Two drives meet at right angles in the robot's shoulder, and this part joins them. Datum is the point where their axes cross; x points away from the body, y to the rear.

The first drive's output face is at x = −85, facing +x and centred on the x axis. It has a 20 mm pilot, six M4 threads on a 31 mm circle and a 4 mm dowel on that circle at y = +15.5. The second drive's housing is 80 mm across and lies along y. Its shoulder is at y = 22, facing the rear, with a 63 mm spigot and six M4 threads on a 72 mm circle. On both circles two of the threads lie straight above and below the centre. The arm turns past at y = 31, so part and screw heads stay in front of that. At x = −59 the part turns about the x axis inside the torso cover's 73 mm opening.

Two cover screws, 2.9 mm, pass at x = −52, z = ±14. Either drive can give 50 N m. 200 a year, the same part left and right.

The faces stand at right angles, so the part is an angle, milled from solid 7075-T6 with no joint at the corner.

The rear plate is 6 mm thick. With 2.2 mm button heads it reaches y = 30.2, which leaves 0.8 mm to the arm. Round the 63 mm bore it is a ring of 41 mm radius, with 2.75 mm outside the screw holes. The plate on the first drive is 8 mm thick.

Between them the neck is 42 mm wide, and 2 mm more on its front makes it 8 mm thick as far as x = −47; from there to the ring it has only the plate's 6 mm. Its rear corners turn at 35 mm radius, 1.5 mm inside the torso cover's opening. The first drive's 50 N m twist the thinner part: 50,000 / (0.3 × 42 × 6²) = 110 MPa of shear. The second drive's 50 N m bend it on edge with 28 MPa. With the first drive turned a quarter and the arm straight out to the side, the load bends the neck flat, and neither drive limits that: 50 N m make 50,000 / (42 × 6² / 6) = 198 MPa. All three stay below the yield of 7075-T6, about 500 MPa in tension and 290 MPa in shear, even with the local rise at the two cover-screw holes. The 2 mm step ends at x = −47 in a sharp inner corner, which about doubles the 198 MPa, to 400: still below yield, but a place for cracks to start. A 2 mm radius in that corner must be added; it takes most of the rise away. Bent flat, the neck is not stiff: with 42 × 8³ / 12 = 1,792 mm⁴ over 30 mm and 42 × 6³ / 12 = 756 mm⁴ over the 7 mm to the second drive's housing, 50 N m turn it by 50,000 / 71,000 × (30 / 1,792 + 7 / 756) = 0.018 rad, which moves a hand half a metre out by 9 mm. The part is alike above and below, so turned over it fits the other shoulder.

The model, in CadQuery:

```python
"""Shoulder bracket."""

import math
import cadquery as cq

ARM_X = 240
LEAD_IN = 0.5
M4_CLEAR = 4.5


def polar(r, angle):
    return r * math.cos(math.radians(angle)), r * math.sin(math.radians(angle))


# M80 module
MODULE_PLATE = 6
FLANGE_Z = 9  # the output's face
END_Z = -73
SPIGOT_D = 63
BOLT_D = 72
PILOT_D = 20
OUT_D = 31
DOWEL = 4
COUNT = 6

PLATE = 8
TORSO_X = 65
SHOULDER_PLATE_Y = 22
SHOULDER_BOLTS = [(-52, -14), (-52, 14)]

x, y = TORSO_X + PLATE - END_Z + FLANGE_Z - ARM_X, SHOULDER_PLATE_Y
front = cq.Workplane("XZ", origin=(0, y + MODULE_PLATE, 0))
side = cq.Workplane("YZ", origin=(x, 0, 0))

# Plate on the front of the shoulder's roll module
roll_plate = (
    front.moveTo(x, -21)
    .lineTo(-47, -21)
    .tangentArcPoint((-35, -25), relative=False)
    .lineTo(-24.6, -32.8)
    .threePointArc((41, 0), (-24.6, 32.8))
    .lineTo(-35, 25)
    .tangentArcPoint((-47, 21), relative=False)
    .lineTo(x, 21)
    .close()
    .extrude(MODULE_PLATE)
)
slab = cq.Workplane("XY", origin=(x, y - 2, -21)).box(-47 - x, 2, 42, centered=False)

# Plate on the output of the pitch module, its flanks tangent to the round end
ty, tz = polar(24, math.degrees(math.atan2(21, y - 2) + math.acos(24 / math.hypot(21, y - 2))))
pitch_plate = (
    side.moveTo(ty, -tz)
    .lineTo(y - 2, -21)
    .lineTo(y - 2, 21)
    .lineTo(ty, tz)
    .threePointArc((-24, 0), (ty, -tz))
    .close()
    .extrude(PLATE)
)

bracket = roll_plate.union(slab).union(pitch_plate)

# Pilot, dowel and bolt circle of the pitch module's output
bracket = (
    bracket.copyWorkplane(side).circle(PILOT_D / 2).cutBlind(PLATE)
    .copyWorkplane(side).moveTo(OUT_D / 2, 0).circle((DOWEL + 0.05) / 2).cutBlind(PLATE)
    .copyWorkplane(side).polarArray(OUT_D / 2, 180 / COUNT, 360, COUNT).circle(M4_CLEAR / 2).cutBlind(PLATE)
)

# Spigot bore and bolt circle of the roll module, and the shoulder's screws
bracket = (
    bracket.copyWorkplane(front).circle(SPIGOT_D / 2).cutBlind(MODULE_PLATE)
    .copyWorkplane(front).polarArray(BOLT_D / 2, 180 / COUNT, 360, COUNT).circle(M4_CLEAR / 2).cutBlind(MODULE_PLATE)
    .copyWorkplane(front).pushPoints(SHOULDER_BOLTS).circle(3.2 / 2).cutBlind(MODULE_PLATE + 2)
)

# Lead-ins of the two bores
bracket = (
    bracket.edges("%CIRCLE").filter(lambda e: abs(e.radius() - PILOT_D / 2) < 1e-3)
    .edges("<X").chamfer(LEAD_IN)
)
bracket = (
    bracket.edges("%CIRCLE").filter(lambda e: abs(e.radius() - SPIGOT_D / 2) < 1e-3)
    .edges("<Y").chamfer(LEAD_IN)
)

result = bracket
```
